We need 2,500 a year of a coupling piece that fixes a vacuum pump to a robot's tool face. Datum: the tool face, z = 0, and its axis; z points to the pump, angles run anticlockwise seen from the pump, and the dowel is at 0°.

- Tool face, ISO 9409-1-50-4-M6: recess 31.5 H7, 6 mm deep; M6 threads on a 50 mm circle at 45°, 135°, 225° and 315°, 9.5 mm deep; 6 H7 dowel hole on the same circle.
- Pump: a cup-shaped collar, 68 mm bore, with its floor at z = 10.5 and its rim at z = 0.5. A 6.1 mm hole in the floor takes the same dowel. Three M4 cone-point screws come in radially at 110°, 230° and 350°, z = 4.7. They must pull the collar tight against this piece.
- Load: 2.6 kg hanging, 3 Nm sideways.
- The pump comes off without undoing the M6 screws.

Two neighbours fix the ends, so the questions are how to centre the piece and how to pull the collar home.

A spigot, 31.4 mm across and 4 mm long, enters the recess. Its 0.1 mm of play lets spigot and dowel go in together despite the error in the dowel's place. The body is 67.96 mm across and 10.5 mm high, so the collar slides over it and lands on its end.

Three 90° dimples, 4 mm across, lie at z = 4.5, which is 0.2 mm nearer the tool face than the screws. The cone points therefore bear on one flank and draw the collar home.

The M6 heads sink 6.5 mm into counterbores, below the end face. That leaves 4 mm under each head, and an M6 × 12 screw reaches 8 mm into the tool face. The dowel is pressed right through and also stops the pump from turning.

It is turned from 6061-T6 bar, with a 25 mm bore to save weight, then drilled.

The model, in CadQuery:

```python
"""Tool adapter. Mates ISO 9409-1-50-4-M6; the spigot's play takes up the error in the dowel's place.
The dowel runs on into the pump's collar; three cone points bear off centre in its dimples, and draw the collar home"""

import math
import cadquery as cq

FLANGE_TURN = 100
PUMP_TURN = -70
SLIP = 0.02
PILOT_PLAY = 0.05
PRESS = 0.015
LEAD, EDGE = 0.5, 0.3  # lead-in chamfer, broken edge
CLEAR = {2: 2.2, 3: 3.4, 4: 4.5, 6: 6.6}
FACE_BOLT_R = 25
RECESS_R = 15.75
DOWEL_D = 6
ADAPTER_R = 34
ADAPTER_H = 10.5
ADAPTER_SPIGOT = 4
ADAPTER_BORE_D = 11
ADAPTER_BORE = 6.5
ADAPTER_HOLE_D = 25
DIMPLE_D = 4
DIMPLE_PILOT = 1.5
DIMPLE_Z = 4.5


def chamfered(points):
    """A closed outline of (r, z) corners; a third number is that corner's chamfer."""
    out = []
    for k, (r, z, *size) in enumerate(points):
        for near in (points[k - 1], points[(k + 1) % len(points)]) if size else ():
            part = size[0] / math.hypot(near[0] - r, near[1] - z)
            out.append((r + (near[0] - r) * part, z + (near[1] - z) * part))
        if not size:
            out.append((r, z))
    return out


def evenly(count):
    return [360 * (k + 0.5) / count for k in range(count)]


def radial(r, angle, z):
    """A place on a barrel, with its z pointing outward."""
    x, y = math.cos(math.radians(angle)), math.sin(math.radians(angle))
    return cq.Workplane(cq.Plane(origin=(r * x, r * y, z), xDir=(0, 0, -1), normal=(x, y, 0)))


def adapter_profile():
    return [
        (RECESS_R - PILOT_PLAY, -ADAPTER_SPIGOT, LEAD),
        (RECESS_R - PILOT_PLAY, 0),
        (ADAPTER_R - SLIP, 0, EDGE),
        (ADAPTER_R - SLIP, ADAPTER_H, LEAD),
        (ADAPTER_HOLE_D / 2, ADAPTER_H),
        (ADAPTER_HOLE_D / 2, -ADAPTER_SPIGOT),
    ]


adapter = (
    cq.Workplane("XZ")
    .polyline(chamfered(adapter_profile()))
    .close()
    .revolve(360, (0, 0, 0), (0, 1, 0))
)

for angle in evenly(3):
    adapter = (
        adapter.copyWorkplane(radial(ADAPTER_R, angle + FLANGE_TURN - PUMP_TURN, DIMPLE_Z))
        .pushPoints([(0, 0)])
        .cskHole(DIMPLE_PILOT, DIMPLE_D, 90, depth=DIMPLE_D / 2)
    )

adapter = (
    adapter.copyWorkplane(cq.Workplane("XY", origin=(0, 0, ADAPTER_H)))
    .polarArray(FACE_BOLT_R, 45, 360, 4)
    .cboreHole(CLEAR[6], ADAPTER_BORE_D, ADAPTER_BORE)
    .pushPoints([(FACE_BOLT_R, 0)])
    .hole(DOWEL_D - 2 * PRESS)
)

result = adapter
```
